Design the wheel for a 76 g toy car that stands on two of them. Children press it on by hand, with about 80 N.

Take the wheel's mid-plane as datum.

- The axle's centre is 36 mm above the floor.
- The axle's end is 1.8 mm across, with a knurl of 1.9 mm over its crests. This part starts 5.8 mm inboard of the mid-plane and ends 1.5 mm outboard of it. The wheel's depth on the axle must set itself.
- A turning pinion ends 11.5 mm inboard; stay within 9 mm on that side, and within 11 mm outboard.
- Up to 7.6 mN m of drive torque and 950 rpm.
- It must roll smoothly on hard floors.
- Holes near the rim for 2.3 mm thread-forming screws, so that children can add things.
- 200,000 a year, for indoor use.

Polypropylene is tough enough to be pressed over a knurl without splitting, and moulding gives the open shape in one shot.

The bore is 1.77 mm, 0.03 mm under the axle, and 7.3 mm deep. It is blind, so the axle bottoms in it and sets the depth. The hub is 11.6 mm long. A 2.6 mm core from outside leaves a 1.7 mm floor instead of a 4.3 mm lump that would sink.

The rim is 72 mm across and 1.7 mm thick, with fine ribs. Eight paddles, 11.6 mm wide, end at 34 mm radius, so the car rolls on an unbroken rim and not on their tips. Spokes, paddles, rings and rim are all 1.3 to 1.9 mm thick, to cool evenly and stay round.

The mould parts on the mid-plane, with 1° of draft both ways on paddles and hub. Pads beside each paddle carry two 1.85 mm screw holes.

The model, in build123d:

```python
"""Wheel. Mid-plane at z = 0; the axle enters from -z."""

from build123d import *

DRAFT = 1
HAND_PRESS = 0.03               # the wheel goes on with about 80 N; the axle's knurl carries the torque
LEAD_IN = 0.3
PILOT_D = 1.85
WHEEL_R, RIM_INNER_R, RIM_T = 36, 32.5, 1.7
TREAD_GROOVES, GROOVE_R, GROOVE_DEPTH = 240, 1, 0.06
RING_R, RING_W = 26.3, 1.9
HUB_RING_R, SPOKE_DEPTH = 9.1, 3
PADDLES, PADDLE_FROM, PADDLE_TO, PADDLE_W, PADDLE_T = 8, 15, 34, 11.6, 1.5
PAD_W, PAD_HOLE_R, PAD_HOLE_OFFSET = 10, 30, 3
HUB_D = 5
HUB_CORE_D, HUB_CORE_DEPTH = 1.6, 2.6
TRACK = 97
AXLE_L = 100
SPIGOT_D = 1.8
WHEEL_BORE_DEPTH = (AXLE_L - TRACK + PADDLE_W) / 2
WHEEL_BORE_D = SPIGOT_D - HAND_PRESS
BOTTOM = (Align.CENTER, Align.CENTER, Align.MIN)


def rims(part, radius, z):
    """The circular edges of that radius at that height."""
    return [e for e in part.edges().filter_by(GeomType.CIRCLE) if abs(e.radius - radius) < 0.06 and abs(e.arc_center.Z - z) < 0.01]


half = PADDLE_W / 2
with BuildPart() as paddle:
    with BuildSketch():
        with Locations(((PADDLE_FROM + PADDLE_TO) / 2, 0)):
            Rectangle(PADDLE_TO - PADDLE_FROM, PADDLE_T)
    extrude(amount=half, both=True, taper=DRAFT)
    fillet([e for e in paddle.edges().filter_by(Axis.Y) if abs(e.center().Z) > 1], 0.6)
with BuildPart() as wheel:
    # Second ring, with a pierced pad at each paddle
    with BuildSketch():
        Circle(RING_R + RING_W / 2)
        with PolarLocations((RING_R + RIM_INNER_R) / 2, PADDLES):
            Rectangle(RIM_INNER_R - RING_R + 1, PAD_W)
        Circle(RING_R - RING_W / 2, mode=Mode.SUBTRACT)
        with PolarLocations(PAD_HOLE_R, PADDLES):
            with Locations((0, -PAD_HOLE_OFFSET), (0, PAD_HOLE_OFFSET)):
                Circle(PILOT_D / 2, mode=Mode.SUBTRACT)
    extrude(amount=RIM_T / 2, both=True)
    # Hub ring and spokes
    with BuildSketch():
        Circle(HUB_RING_R + RING_W / 2)
        Circle(HUB_RING_R - RING_W / 2, mode=Mode.SUBTRACT)
        with PolarLocations(0, PADDLES // 2, angular_range=180):
            Rectangle(2 * PADDLE_FROM + 1, PADDLE_T - 0.1)
    extrude(amount=SPOKE_DEPTH / 2, both=True)
    with PolarLocations(0, PADDLES):
        add(paddle.part)
    # Hub: a blind press bore that the axle bottoms in, cored from outside
    with BuildSketch():
        Circle(HUB_D / 2)
    extrude(amount=half, both=True, taper=DRAFT)
    with Locations((0, 0, -half)):
        Cylinder(WHEEL_BORE_D / 2, WHEEL_BORE_DEPTH, align=BOTTOM, mode=Mode.SUBTRACT)
    chamfer(rims(wheel, WHEEL_BORE_D / 2, -half), LEAD_IN)
    with BuildSketch(Plane.XY.offset(half)):
        Circle(HUB_CORE_D / 2)
    extrude(amount=-HUB_CORE_DEPTH, taper=DRAFT, mode=Mode.SUBTRACT)
    # Finely ribbed rim
    with BuildSketch(Plane.XY.offset(-RIM_T / 2)):
        Circle(WHEEL_R)
        Circle(RIM_INNER_R, mode=Mode.SUBTRACT)
        with PolarLocations(WHEEL_R - GROOVE_DEPTH + GROOVE_R, TREAD_GROOVES, start_angle=180 / TREAD_GROOVES):
            Circle(GROOVE_R, mode=Mode.SUBTRACT)
    extrude(amount=RIM_T)

result = wheel.part
```
